A small belt pulley is built from three pieces, and this is the one that grips the shaft. Its back face is the datum. A toothed ring, 7.5 mm long with a 7.00 mm bore, sits on it from 7 to 14.5 mm. A loose side flange follows, 1 mm thick, with the same bore and a 90° countersink 0.5 mm deep in its outer face.

The belt is 12.3 mm across its back on the ring, and this part must also keep it from running off on the datum's side. The 4 mm shaft has a flat 1.5 mm from its axis. The pulley passes 0.40 N·m, and nothing may work loose in a classroom. Six per machine make 12,000 a year.

Shaft, ring and belt must share one axis, so bore and spigot are turned in one chucking from 6061-T6 bar. The bore is 4.02 mm, a close slip fit on the shaft.

The spigot is 7.04 mm, which presses 0.04 mm into the ring and the flange. Its wall is still 1.5 mm. It ends level with the flange's outer face, and its last 0.5 mm is staked outward into the countersink, to 8 mm. The flange then cannot creep off, even if the press fit relaxes.

Behind the ring the hub grows to 15 mm over a length of 7 mm. Its front face stands 1.3 mm proud of the belt's back, so it serves as the second flange. It also gives the set screws depth: 5.5 mm from the bore to the outside, for two M3 threads in the middle of that length. They stand at 90°, one on the shaft's flat to carry the torque, the other on the round to take up the clearance.

CAD program (CadQuery, mm):

```python
"""Pulley hub. As staked over its flange."""

import cadquery as cq

M3 = 3
LEAD_IN = 0.3
BORE = 4.02
HUB_D, HUB_L, RING_L, FLANGE_T = 15, 7, 7.5, 1
SPIGOT_D, SPIGOT_PRESS = 7, 0.04  # the toothed ring and the flange are pressed on the hub
STAKE = 0.5  # the spigot's end is staked into the flange's countersink
PULLEY_L = HUB_L + RING_L + FLANGE_T


def turned(points):
    """The half section of a round piece, as radius and height."""
    return cq.Workplane("XZ").polyline(points).close()


def radial(z, plane="YZ"):
    """On the axis at height z, looking outward."""
    return cq.Workplane(plane, origin=(0, 0, z))


end = [((SPIGOT_D + SPIGOT_PRESS) / 2, PULLEY_L - STAKE), (SPIGOT_D / 2 + STAKE, PULLEY_L), (BORE / 2 + LEAD_IN, PULLEY_L), (BORE / 2, PULLEY_L - LEAD_IN)]

hub = turned([(BORE / 2, LEAD_IN), (BORE / 2 + LEAD_IN, 0), (HUB_D / 2 - LEAD_IN, 0), (HUB_D / 2, LEAD_IN), (HUB_D / 2, HUB_L - LEAD_IN),
              (HUB_D / 2 - LEAD_IN, HUB_L), (end[0][0], HUB_L), *end]).revolve(360, (0, 0, 0), (0, 1, 0))
for plane in ("YZ", "ZX"):
    hub = hub.cut(radial(HUB_L / 2, plane).circle(M3 / 2).extrude(HUB_D))

result = hub
```
